A 210 kg anodised aluminium housing lies in a stainless frame under the sea. This part stops it from sliding lengthwise and, at the bow, from rolling. One sits on each side of an upright plate, at both ends of the housing.

Heights are below the housing's axis:

- Keel top, a flat 45 mm wide: 240 mm.
- Upright plate: 10 mm thick on the centre plane, 60 mm long, top at 172 mm. Its M12 hole is at 198 mm, 50 mm from the housing's end face. It is welded to the keel, and the weld needs 6 mm of room, sideways and up, along the plate's foot.
- End face: outer radius 160 mm.
- Bow face: M6 screw heads, 10 mm across and 6 mm high, at radius 154 mm, 7.5 degrees either side of the bottom.
- Stern face: a boss of radius 139.5 mm stands out 15 mm.

One pair takes 6 kN along the housing. Don't let the two metals touch. Eight a year, all alike if possible.

Acetal keeps aluminium and steel apart and doesn't corrode. At eight a year the block is milled from plate, bolt hole included.

It is 100 mm long, so with its hole in the middle it just meets the end face. It stands on the keel and is 15 mm thick, which keeps its outer side 20 mm from the centre plane, on the flange. With a square inner lower edge it would run into the weld at the upright plate's foot, and could neither stand on the keel nor lie flat against the plate. That edge therefore has a 6 mm bevel at 45 degrees along its whole length, which gives the weld its room and leaves 9 mm of the thickness on the keel.

The bow's screw heads shape the top. Their inner edges lie 154 × sin 7.5° - 5 = 15.1 mm from the centre plane, and the upright plate takes 5 mm of that. The top 22 mm is therefore thinned to 9.5 mm. It enters between the heads with 0.6 mm to spare and so stops roll. The thick part ends at 164 mm below the axis, clear of the heads.

The top stops at 142 mm, 2.5 mm short of the stern boss, so one shape serves both ends. About 15 mm of its height bears: 3,000 / (9.5 × 15) = 21 MPa, which acetal stands.

CAD program (CadQuery, mm):

```python
"""Chock. One each side of the upright plate; they stand on the keel, before an end of the housing.

x runs along the housing from the bolt hole, y up from the housing's axis, and z outward from the upright plate's side.
"""

import cadquery as cq

AXIS_Z = 320
FLANGE_T = 5
WEB_H = 70
BEAM_H = WEB_H + 2 * FLANGE_T
EAR_BOLT = 198
CHOCK_L, CHOCK_T, CHOCK_TIP, CHOCK_KEY_T, CHOCK_KEY_H = 100, 15, 142, 9.5, 22  # the bow pair keys between two screw heads
CHOCK_BEVEL = 6  # room for the weld at the upright plate's foot
CLEAR = {3: 3.4, 4: 4.5, 5: 5.5, 6: 6.6, 8: 9, 10: 11, 12: 13.5, 16: 17}

KEEL_TOP = BEAM_H - AXIS_Z

chock = (
    cq.Workplane("XY")
    .moveTo(0, (KEEL_TOP - CHOCK_TIP) / 2)
    .rect(CHOCK_L, -CHOCK_TIP - KEEL_TOP)
    .extrude(CHOCK_T)
    .edges("|Z")
    .fillet(2)
    .moveTo(0, -EAR_BOLT)
    .circle(CLEAR[12] / 2)
    .cutThruAll()
)

# The bevel's cutter stands out 1 mm below the block and behind it
bevel = (
    cq.Workplane("YZ")
    .polyline([(KEEL_TOP - 1, -1), (KEEL_TOP + CHOCK_BEVEL + 1, -1), (KEEL_TOP - 1, CHOCK_BEVEL + 1)])
    .close()
    .extrude(CHOCK_L, both=True)
)
key = cq.Workplane("XY", origin=(0, -CHOCK_TIP, CHOCK_KEY_T)).box(
    CHOCK_L, 2 * CHOCK_KEY_H, CHOCK_T, centered=(True, True, False)
)

result = chock.cut(bevel).cut(key)
```
